A nylon fan has to stay tight on a hot motor shaft at 30,000 rpm. Please design the metal insert between the two, 100,000 a year.

From a step on the shaft, 9.3 mm across, a ground seat of 6.512 mm runs 8.4 mm forward; ahead of it the shaft drops to 6.004 mm. The insert is pressed on from the front, must not scrape that thinner journal, and stops against the step.

The fan's hub is moulded round the insert, and covers it from the step to 8.4 mm forward. It must neither turn nor slide on it. A steel pinion is later pressed home against the insert's front face, which has to lie 9.2 mm ahead of the step, and that face sets where the pinion sits. Damp, dusty air passes over it.

A bore of 6.5 mm gives a 0.012 mm press on the seat and passes the 6.004 mm journal with 0.5 mm to spare. With 10 mm of diameter left at its groove, the hoop stress is 210,000 × 0.012 / (2 × 6.5) × (1 + (6.5/10)²) = 276 MPa, which drawn free-cutting steel, 11SMnPb30, can bear.

The bush is turned from bar, and its bore is reamed because so light a press needs a close size. It is 9.2 mm long, so it fills the space between step and pinion and gives both a flat steel face.

Knurling on the 11 mm outside stops the nylon from turning. A groove 1.5 mm wide and 0.5 mm deep, near mid-length, fills with plastic and keys the fan lengthwise. Chamfers of 0.2 mm at both ends of the bore ease it onto the shaft. The bush is zinc plated against rust, and the bore is reamed to size only after plating: 5 µm of zinc on its wall would make the press 0.022 mm and the stress about 506 MPa, which the steel can't bear.

The part in CadQuery (millimetres):

```python
"""Fan bush. Knurled outside; the groove keys it lengthwise in the fan.

The shaft's step is at z = 9 and forward is -Z, so the face for the pinion lies at z = -0.2.
"""

import cadquery as cq

BUSH_SEAT_D = 6.5
FAN_H = 9
BUSH_D, BUSH_PROUD, BUSH_CHAMFER = 11, 0.2, 0.2
BUSH_GROOVE_Z, BUSH_GROOVE_W, BUSH_GROOVE_D = 4, 1.5, 10

bush = (
    cq.Workplane("XY", origin=(0, 0, -BUSH_PROUD))
    .circle(BUSH_D / 2)
    .circle(BUSH_SEAT_D / 2)
    .extrude(FAN_H + BUSH_PROUD)
)
groove = (
    cq.Workplane("XY", origin=(0, 0, BUSH_GROOVE_Z))
    .circle(BUSH_D)
    .circle(BUSH_GROOVE_D / 2)
    .extrude(BUSH_GROOVE_W)
)
bush = bush.cut(groove)

# The round edges of the seat, at both ends
bush = (
    bush.faces("<Z or >Z")
    .edges(cq.selectors.RadiusNthSelector(0))
    .chamfer(BUSH_CHAMFER)
)

result = bush
```
